- Holds one drive motor of a palm-sized camera car against the underside of its circuit board.
- Datum: board underside, midway between two 2.2 mm board holes at y = ±9.25 mm. x points outboard, z up.
- M2 × 5 screws come down through the 1.6 mm board, which ends at x = 4.
- Motor axis: along x at z = -5. Can: 12 mm round, 10 over its flats, x = -12 to 3. The gearbox's rear plate, 12 × 10 mm with 0.5 mm corner radii, fills x = 3.0 to 3.7; open gears follow, the first from x = 3.8 and out to y = 5.3.
- A foam pad, 6 × 6 × 1.5 mm, centred at x = -2.3, must be squeezed to 0.95 mm under the can.
- Loads at x = 18: 27 N upward or 30 N fore and aft. Motor twist: 0.062 N m.
- Room: |y| below 15.6, x below 9, z above -17.
- Dealers may take it off and refit it.
- 12,000 a year, indoors.

The part must locate a motor in every direction and be cheap at 12,000 a year, so I mould it in ABS, drawn away from the board face. It is a channel 12 mm long with walls about 1 mm thick, between two round ears 3 mm thick.

Refitting would wear threads cut in plastic, so each ear has a hexagon pocket for an M2 nut. Three crush ribs keep the nut in when the part is turned over.

The pad does the pressing. Its pocket is 0.9 mm deep in the floor, which leaves the 0.95 mm asked for. On either side of it a cradle follows the can with 0.05 mm of play. When the pad gives way, the inner one takes the 38 N or so that the 27 N levers onto it. Ribs at the cradles bite 0.1 mm into each side of the can's fit and hold it straight.

Endwise, the gearbox's rear plate drops between the outer cradle and two 0.55 mm lips, with 0.1 mm of play each way. The thin side walls under the 30 N blow need a test.

The part in build123d (millimetres):

```python
"""Saddle."""

from build123d import *

MOTOR_FACE = 32.5  # from the car's middle to each gearbox's front plate
LEAD_IN = 0.3
CRUSH, CRUSH_RIB = 0.2, 0.25  # sharp ribs grip the can and the nuts, tight by twice the moulding tolerance
DRAFT = 1
MOTOR_W = 12
MOTOR_H = 10
GEARBOX_L = 9
PLATE_T = 0.7
SCREW_X, SCREW_SPAN, SCREW_HOLE = 20.5, 18.5, 2.2
SADDLE_IN, SADDLE_L, SADDLE_W, SADDLE_H, SADDLE_DRAFT = 13, 12, 14.4, 11.9, 0.5
EAR_R, EAR_T, BED_R = 4, 3, 0.5
MOTOR_PLAY, LIP = 0.1, 0.55  # the lips and the outer cradle catch the gearbox's rear plate
CRADLE_L, CRADLE_H, CRADLE_PLAY = 2, 2.6, 0.05  # two cradles follow the can and take what overloads a wheel
BED_W, BED_DEEP = MOTOR_W + 0.15, MOTOR_H + CRADLE_PLAY
PLATE_X = MOTOR_FACE - GEARBOX_L - SCREW_X
CRADLES = (SADDLE_IN - SCREW_X + CRADLE_L / 2, PLATE_X - MOTOR_PLAY - CRADLE_L / 2)
MOTOR_PAD, MOTOR_PAD_ROOM = (6, 6, 1.5), 0.95  # firm microcellular urethane between the cradles presses the motor to the board with 13 N
MOTOR_PAD_X = sum(CRADLES) / 2
NUT_AF, NUT_H, NUT_PLAY = 4, 1.6, 0.05  # ISO 4032 M2
PAD_R = 1
DOWN = (Align.CENTER, Align.CENTER, Align.MAX)


def nut_pocket():
    """Cut from under an ear whose top is z = 0: the screw's hole, and a hexagon with three ribs that hold the nut."""
    with BuildPart() as pocket:
        with BuildSketch(Plane.XY.offset(-EAR_T)):
            RegularPolygon((NUT_AF + NUT_PLAY) / 2, 6, major_radius=False)
            with PolarLocations((NUT_AF - CRUSH) / 2 + CRUSH_RIB, 3, 90):
                RegularPolygon(CRUSH_RIB, 4, mode=Mode.SUBTRACT)
        extrude(amount=NUT_H)
        with BuildSketch(Plane.XY.offset(-EAR_T)):
            RegularPolygon((NUT_AF + NUT_PLAY) / 2 + LEAD_IN, 6, major_radius=False)
        extrude(amount=LEAD_IN + CRUSH, taper=45)
        Cylinder(SCREW_HOLE / 2, EAR_T, align=DOWN)
    return pocket.part


def saddle_channel():
    """The motor's bed. The gearbox's rear plate drops in between two lips and the outer cradle."""
    wide, lip, far = BED_W / 2, PLATE_X + PLATE_T + MOTOR_PLAY, 2 * SADDLE_L
    with BuildPart() as channel:
        with BuildSketch(Plane.XY.offset(-BED_DEEP)):
            with Locations((lip, 0)):
                Rectangle(far, 2 * wide, align=(Align.MAX, Align.CENTER))
                Rectangle(far, 2 * (wide - LIP), align=(Align.MIN, Align.CENTER))
        extrude(amount=BED_DEEP, taper=-SADDLE_DRAFT)
        fillet(channel.edges().filter_by(Axis.X).group_by(Axis.Z)[0], BED_R)
        with BuildSketch(*[Plane.YZ.offset(x) for x in CRADLES]):
            with Locations((0, -BED_DEEP)):
                Rectangle(SADDLE_W, CRADLE_H, align=(Align.CENTER, Align.MIN))
            with Locations((0, -MOTOR_H / 2)):
                Circle(MOTOR_W / 2 + CRADLE_PLAY, mode=Mode.SUBTRACT)
        extrude(amount=CRADLE_L / 2, both=True, mode=Mode.SUBTRACT)
        with BuildSketch(Plane.XY.offset(-BED_DEEP)):  # crush ribs hold the can straight, and in the saddle until that is screwed on
            with Locations(*[(x, 0) for x in CRADLES]), GridLocations(0, MOTOR_W - CRUSH + 4 * CRUSH_RIB, 1, 2):
                RegularPolygon(2 * CRUSH_RIB, 4)
        extrude(amount=BED_DEEP - EAR_T, mode=Mode.SUBTRACT)
        with BuildSketch(Plane.XY.offset(-BED_DEEP)):  # the pad's pocket
            with Locations((MOTOR_PAD_X, 0)):
                RectangleRounded(MOTOR_PAD[0] + 0.2, MOTOR_PAD[1] + 0.2, PAD_R)
        extrude(amount=CRADLE_PLAY - MOTOR_PAD_ROOM, taper=DRAFT)
    return channel.part


with BuildPart() as saddle:
    with BuildSketch():
        SlotCenterToCenter(SCREW_SPAN, 2 * EAR_R, rotation=90)
    extrude(amount=-EAR_T, taper=DRAFT)
    with PolarLocations(0, 2), Locations((0, SCREW_SPAN / 2)):
        add(nut_pocket(), mode=Mode.SUBTRACT)
    with BuildSketch():
        with Locations((SADDLE_IN - SCREW_X, 0)):
            Rectangle(SADDLE_L, SADDLE_W, align=(Align.MIN, Align.CENTER))
    extrude(amount=-SADDLE_H, taper=SADDLE_DRAFT)
    add(saddle_channel(), mode=Mode.SUBTRACT)

result = saddle.part
```
